A toy car carries its cells in a bay between two side plates, with a fan turning close behind. This part closes the rear of the bay and stops the cell holder. Heights are above the floor; x is measured rearward from the plane where the holder must stop.

- Side plates: 2.5 mm thick, inner faces 42 mm apart, each with a mortise from x = −0.2 to 2.5 mm, 19 to 25.2 mm high.
- Deck: underside at 38.5 mm, slid in over this part afterwards.
- Rear axle: 2 mm across, centred at x = −1.5 mm, 14.5 mm high; it turns.
- Cell holder: 32 mm wide, 19 to 34 mm high, pushed home by hand with up to 15 N. Its rear end has metal poles to cover.
- Fan blades: more than 10 mm behind.
- 10,000 a year, glued by pupils.

The wall takes a push from the holder and keeps fingers and loose leads in the bay away from the blades. A flat board does both, and MDF also insulates the holder's poles. It is laser cut at 2.5 mm, to suit the mortises.

The body is 42 mm wide and fills the bay. It starts 17 mm above the floor, 1.5 mm over the top of the axle, and ends at 38.3 mm, so the deck slides over it with 0.2 mm to spare.

One tab on each side, 6 mm high, passes through its side plate. The 15 N push puts 15 / (2 × 6 × 2.5) = 0.5 MPa of shear on the tabs, which is little for MDF even before the glue helps. The tabs' outer corners are chamfered 0.4 mm to enter the mortises.

The model, in CadQuery:

```python
"""Rear wall. Drawn flat: its y is the height above the floor."""

import cadquery as cq

BOARD = 2.5
PLAY = 0.2  # between the wall's top and the deck
LEAD_IN = 0.4
DECK_TOP = 41
CHASSIS_W = 47
BAY_W = CHASSIS_W - 2 * BOARD
WALL_BOTTOM = 17
WALL_TAB = (19, 6)  # its lower edge and its height

tabs = (
    cq.Workplane("XY", origin=(0, WALL_TAB[0], 0))
    .box(CHASSIS_W, WALL_TAB[1], BOARD, centered=(True, False, False))
    .edges("|Z")
    .chamfer(LEAD_IN)
)

wall = (
    cq.Workplane("XY", origin=(0, WALL_BOTTOM, 0))
    .box(BAY_W, DECK_TOP - BOARD - PLAY - WALL_BOTTOM, BOARD, centered=(True, False, False))
    .union(tabs)
)

result = wall
```
